Fixed body of a guided air cylinder. Datum: centre of its rear face, z along the stroke; 5,000 a year.
- Piston: 50 mm bore on the axis; its seal runs from z 21 to 50.
- Covers: 51.9 mm, flanges 5 mm thick, inner corners chamfered at 30°. They lie at z 6.5 to 11.5 and 57.5 to 62.5, each behind a DIN 472 52 x 2 ring.
- Guide bushes: 30.05 mm, at x ±55, z 13 to 63. In front of each, a 32 mm felt and a snap ring with a 32.8 mm barb, 2 to 3.5 mm below the front face.
- Broad-face mounting: M8 from the front or M10 from behind at x ±33, z 21 and 45; M8 T-bolts at x ±46.
- Rear mounting: M10 on 130 x 46 mm.
- Both mounting faces: 5 mm pins at x ±33.
- Air: 1/4 NPT on a broad face or narrow side; 1.0 MPa, proof 1.5.
- Sealing ball: 4 mm, pressed into the rear face at x -44, y -22, where it closes the drilling that joins the two extend ports.
- Switch grooves: neck 5.2, pocket 6.4, depth 5.5 mm.
- Blow on either ring: 6.7 kN.
- Room: 165 x 75 mm.

Most of what this part needs runs straight along the stroke, so I extrude it in 6063-T6: switch grooves, T-slots and three voids come from the die. Machining then adds the seats, threads and ports. The rear screws set the outline at 148 x 64 mm, with 4 mm outside their threads.

The flutes on the narrow sides follow a 20 mm radius round each guide. One quarter stays solid, because the side ports need it.

Each end of the bore is a 52 mm seat, then a cone that stops the cover, then a 51 mm relief and a second cone that leads the seal into the 50 mm bore. Air enters through a pocket in that relief, so the seal never runs over an edge. The ring groove lies 4.5 mm from the end, and 6.7 kN presses on its shoulder at just under 30 MPa.

The port floors are flat, which keeps 1.36 mm to the bush seat. The bore is honed and hard anodised for the seal.

CAD program (CadQuery, mm):

```python
"""Body. Rear face on z = 0."""

import math
import cadquery as cq

BORE = 50
GUIDE_X = 55
EDGE = 0.4  # broken edges
LEAD_R, LEAD_Z, LEAD_ANGLE = 0.4, 0.7, 30  # lead-in for seals and bushes
LEAD_SLOPE = math.tan(math.radians(LEAD_ANGLE))
CARBIDE_POINT, TWIST_POINT = 140, 118  # drill points
M10 = (10, 1.5, 8.5)
NPT_GAUGE_D, NPT_TAPER = 13.616, 1 / 16  # 1/4-18 NPT to ASME B1.20.1: major diameter at a port's mouth, and its taper
NPT = (13.55, 1.411, 11.5)  # its first full thread; the tap drill is 29/64 inch, as the shop taps none as tight as 7/16
BODY_W, BODY_T, BODY_L = 148, 64, 69
CORNER, TIP_R, ROOT_R = 1, 0.5, 1.5
DEBURR = 0.2  # round the outline of both end faces
RIB_IN, RIB_OUT = 7.3, 17.5  # the ribs beside the switch grooves end here
CHANNELS = [  # face, from x, to x, depth, run of the flanks
    (-1, -35.5, -RIB_OUT, 3.3, 2),
    (-1, -RIB_IN, RIB_IN, 2.3, 1.5),
    (-1, 26.5, 58.5, 6, 2.5),
    (1, -27, -RIB_OUT, 3, 1.5),
    (1, -RIB_IN, RIB_IN, 2.3, 1.5),
    (1, RIB_OUT, 27, 3, 1.5),
]
GUIDE_WALL_R = 20  # the flutes follow this wall round each guide
FLUTE_Y, FLUTE_ANGLE, FLUTE_DEPTH = 17.5, 20, 8
FLUTES = [(1, -1), (1, 1), (-1, 1)]  # the third is on the port side
SWITCH_X = 12.5  # T-grooves for cylinder switches: neck 5.2, pocket 6.4
SWITCH_GROOVE = [(2.6, 0), (2.6, 0.9), (3.2, 1.6), (3.2, 4.2), (1.9, 5.5)]  # half width, depth
T_SLOT_X = 46  # T-slots for M8 bolts
T_SLOT = [(5.5, 0), (4.25, 1.25), (4.25, 4.5), (6.75, 4.5), (6.75, 12), (4.25, 12), (4.25, 13.5)]  # half width, depth
BORE_VOID, GUIDE_VOID = 48.5, 28  # as extruded
SEAT_D, SEAT_DEPTH = 52, 10.8  # it ends in a cone that stops the cover, with 0.2 of end play behind the ring
RELIEF_D, RELIEF_DEPTH = 51, 16  # the piston seal passes the air pocket unsqueezed, and then a second cone leads it into the bore
RING_LAND, RING_GROOVE_D, RING_GROOVE_W = 4.5, 55, 2.15  # land and groove to DIN 472 52 x 2
BUSH_OD, BUSH_L = 30, 50
FELT_SEAT_D, FELT_SEAT_DEPTH = 32, 6
CATCH_D, CATCH_LAND, CATCH_W = 33, 2, 1.5  # groove for the felt holder
MOUNT_X, MOUNT_Z = 33, (21, 45)
MOUNT_D, MOUNT_CBORE_D, MOUNT_CBORE_DEPTH = 8.6, 14, 9  # for ISO 4762 M8
MOUNT_THREAD = 20  # M10 from the back
REAR_X, REAR_Y, REAR_THREAD, REAR_DRILL = 65, 23, 22, 24.5  # M10
DOWEL_D, DOWEL_SLOT, DOWEL_DEPTH, DOWEL_DRILL = 5, 6, 8, (4.8, 9)  # hole and slot for ISO 8734 5 mm pins
BODY_DOWEL_D = DOWEL_D + 0.03
DOWEL_Z = sum(MOUNT_Z) / 2
PORT_X, PORT_Z = -47, (11, 55)  # extend, retract
SIDE_PORT_Y, SIDE_PORT_Z = -22, (35, 57)
PORT_THREAD, PORT_DRILL = 13.6, 15.8  # 10 of full thread (L1 + L3) and the tap's lead of 2.5 pitches; a flat floor spares the guide bore
AIR_D = 3.5
RISER_X = -44  # the side ports' drillings end here; a lengthwise one joins the two extend ports
FEED_D, FEED_ANGLE, FEED_L = 4, 36, 38.5  # a drilling slants in through each face port's mouth to an air pocket
FEED_X, FEED_INSET = PORT_X - 4, 12.5  # where its axis meets the port face; from the nearer end
POCKET_D, POCKET_X, POCKET_INSET, POCKET_W = 25, -17.5, 11, 4  # a crescent in the relief's wall at each end
BALL_SEAT_D = 3.97
BALL_SEAT_DEPTH = 3
GUIDES = [(-GUIDE_X, 0), (GUIDE_X, 0)]
MOUNTS = [(x, z) for x in (-MOUNT_X, MOUNT_X) for z in MOUNT_Z]
FEED_Z = (FEED_INSET, BODY_L - FEED_INSET)


def half_section(*points):
    """An outline of (radius, z) corners, to revolve about z."""
    return cq.Workplane("XZ").polyline(points).close()


def drilled(d, depth, point=CARBIDE_POINT):
    """The room of a blind hole with its drill point, down from z = 0."""
    cone = d / 2 / math.tan(math.radians(point / 2))
    return half_section((0, 0), (d / 2, 0), (d / 2, -depth), (0, -depth - cone)).revolve()


def broken_edge(d):
    """The room of a hole's broken edge, down from z = 0."""
    r = d / 2
    return half_section((0, 0), (r + EDGE, 0), (r, -EDGE), (0, -EDGE)).revolve()


def tapped(thread, length, depth=0):
    """The room of a countersunk thread, down from z = 0, in a tap drill's hole of that depth."""
    r = thread[0] / 2
    hole = half_section((0, 0), (r + EDGE, 0), (r, -EDGE), (r, -length), (0, -length)).revolve()
    if depth:
        hole = hole.union(drilled(thread[2], depth))
    return hole


def npt_radius(depth):
    """Half the pipe thread's major diameter, that far inside a port."""
    return (NPT_GAUGE_D - NPT_TAPER * depth) / 2


def pipe_port():
    """The room of a countersunk 1/4 NPT port, down from z = 0."""
    core = NPT[2] / 2
    return half_section((0, 0), (npt_radius(0) + EDGE, 0), (npt_radius(EDGE), -EDGE), (npt_radius(PORT_THREAD), -PORT_THREAD),
                        (core, -PORT_THREAD), (core, -PORT_DRILL), (0, -PORT_DRILL)).revolve()


def dowel_seats(d):
    """The room of a reamed hole and a short slot, down from z = 0."""
    return (
        cq.Workplane("XY")
        .moveTo(-MOUNT_X, 0).circle(d / 2)
        .moveTo(MOUNT_X, 0).slot2D(DOWEL_SLOT, d)
        .extrude(-DOWEL_DEPTH)
        .union(drilled(*DOWEL_DRILL).translate((-MOUNT_X, 0, 0)))
        .union(broken_edge(d).translate((-MOUNT_X, 0, 0)))
    )


def placed(tool, plane, points):
    """Copies of a tool at points of a plane."""
    return cq.Workplane(plane).pushPoints(points).eachpoint(lambda loc: tool.val().moved(loc), True)


def body_section():
    """The extrusion: channels, flutes, switch grooves, T-slots and three voids."""
    side, face = BODY_W / 2, BODY_T / 2
    flute_root = FLUTE_Y - FLUTE_DEPTH * math.tan(math.radians(FLUTE_ANGLE))
    floors = [(x, s * (face - depth)) for s, x0, x1, depth, run in CHANNELS for x in (x0 + run, x1 - run)]
    grooves = [(x, s, SWITCH_GROOVE) for x in (-SWITCH_X, SWITCH_X) for s in (-1, 1)] + [(x, 1, T_SLOT) for x in (-T_SLOT_X, T_SLOT_X)]

    def is_root(v):
        in_flute = abs(math.hypot(abs(v.X) - GUIDE_X, v.Y) - GUIDE_WALL_R) < 1e-3 and flute_root < abs(v.Y) < FLUTE_Y
        return in_flute or any(math.dist((v.X, v.Y), corner) < 1e-3 for corner in floors)

    section = cq.Sketch().rect(BODY_W, BODY_T).vertices().chamfer(CORNER).reset()
    for sx, sy in FLUTES:
        flute = [(side - FLUTE_DEPTH, 0), (side, 0), (side, FLUTE_Y), (side - FLUTE_DEPTH, flute_root)]
        section.polygon([(sx * x, sy * y) for x, y in flute + flute[:1]], mode="s")
    section.push(GUIDES).circle(GUIDE_WALL_R).reset()
    section.rect(BODY_W, BODY_T, mode="i")
    for s, x0, x1, depth, run in CHANNELS:
        floor = s * (face - depth)
        section.polygon([(x0, s * face), (x0 + run, floor), (x1 - run, floor), (x1, s * face), (x0, s * face)], mode="s")
    for x, s, half in grooves:
        both = half + [(-w, depth) for w, depth in reversed(half)] + half[:1]
        section.polygon([(x + w, s * (face - depth)) for w, depth in both], mode="s")
    section.clean()
    section.vertices().filter(lambda v: not is_root(v)).fillet(TIP_R).reset()
    section.vertices().filter(is_root).fillet(ROOT_R).reset()
    section.circle(BORE_VOID / 2, mode="s")
    section.push(GUIDES).circle(GUIDE_VOID / 2, mode="s").reset()
    return section


port_face = cq.Plane((0, -BODY_T / 2, 0), (1, 0, 0), (0, -1, 0))
back_face = cq.Plane((0, BODY_T / 2, 0), (-1, 0, 0), (0, 1, 0))
port_side = cq.Plane((-BODY_W / 2, SIDE_PORT_Y, 0), (0, -1, 0), (-1, 0, 0))
rear_face = cq.Plane((0, 0, 0), (1, 0, 0), (0, 0, -1))
seat, relief, groove, past_ring = SEAT_D / 2, RELIEF_D / 2, RING_GROOVE_D / 2, RING_LAND + RING_GROOVE_W
bore_end = [(0, 0), (seat + LEAD_R, 0), (seat, LEAD_Z), (seat, RING_LAND), (groove, RING_LAND),
            (groove, past_ring), (seat + LEAD_R, past_ring), (seat, past_ring + LEAD_Z),
            (seat, SEAT_DEPTH), (relief, SEAT_DEPTH + (seat - relief) / LEAD_SLOPE),
            (relief, RELIEF_DEPTH), (BORE / 2, RELIEF_DEPTH + (relief - BORE / 2) / LEAD_SLOPE)]
felt, bush = FELT_SEAT_D / 2, BUSH_OD / 2
guide_seat = [(0, 0), (felt + LEAD_R, 0), (felt, LEAD_Z), (felt, CATCH_LAND), (CATCH_D / 2, CATCH_LAND),
              (CATCH_D / 2, CATCH_LAND + CATCH_W), (felt, CATCH_LAND + CATCH_W), (felt, FELT_SEAT_DEPTH),
              (bush + LEAD_R / 2, FELT_SEAT_DEPTH), (bush, FELT_SEAT_DEPTH + LEAD_Z / 2),
              (bush, FELT_SEAT_DEPTH + BUSH_L), (0, FELT_SEAT_DEPTH + BUSH_L)]

body = cq.Workplane("XY").placeSketch(body_section()).extrude(BODY_L)
outline = [edge for end in body.faces("|Z").vals() for edge in end.outerWire().Edges()]
body = body.newObject(outline).chamfer(DEBURR)

# cylinder bore with both cover seats, and the guide seats
body = body.cut(half_section(*bore_end, *[(r, BODY_L - depth) for r, depth in reversed(bore_end)]).revolve())
guide_room = half_section(*[(r, BODY_L - depth) for r, depth in guide_seat]).revolve()
body = body.cut(placed(guide_room, "XY", GUIDES))

# through fixings and face ports
body = (
    body.copyWorkplane(cq.Workplane(port_face))
    .pushPoints(MOUNTS)
    .cboreHole(MOUNT_D, MOUNT_CBORE_D, MOUNT_CBORE_DEPTH)
    .cut(placed(broken_edge(MOUNT_D), port_face, [(x, z, -MOUNT_CBORE_DEPTH) for x, z in MOUNTS]))
    .cut(placed(pipe_port(), port_face, [(PORT_X, z) for z in PORT_Z]))
)

# threads and dowel seats of the back and the rear
rear_threads = [(x, y) for x in (-REAR_X, REAR_X) for y in (-REAR_Y, REAR_Y)]
body = (
    body.cut(placed(tapped(M10, MOUNT_THREAD), back_face, MOUNTS))
    .cut(placed(dowel_seats(BODY_DOWEL_D), back_face, [(0, DOWEL_Z)]))
    .cut(placed(dowel_seats(BODY_DOWEL_D), rear_face, [(0, 0)]))
    .cut(placed(tapped(M10, REAR_THREAD, REAR_DRILL), rear_face, rear_threads))
)

# side ports and air drillings
side_ports = [(0, z) for z in SIDE_PORT_Z]
riser = [(RISER_X, -SIDE_PORT_Y)]
body = (
    body.cut(placed(pipe_port(), port_side, side_ports))
    .cut(placed(drilled(AIR_D, BODY_W / 2 + RISER_X, TWIST_POINT), port_side, side_ports))
    .cut(placed(drilled(AIR_D, SIDE_PORT_Z[0] + AIR_D, TWIST_POINT), rear_face, riser))
    .cut(placed(drilled(BALL_SEAT_D, BALL_SEAT_DEPTH, TWIST_POINT), rear_face, riser))
)

# from the face ports into the cylinder
feeds = [cq.Location((FEED_X, z, 0), (0, 1, 0), -FEED_ANGLE) for z in FEED_Z]
body = body.cut(placed(drilled(FEED_D, FEED_L), port_face, feeds))
for z in (POCKET_INSET, BODY_L - POCKET_INSET - POCKET_W):
    body = body.cut(cq.Workplane("XY", origin=(POCKET_X, 0, z)).circle(POCKET_D / 2).extrude(POCKET_W))

result = body
```
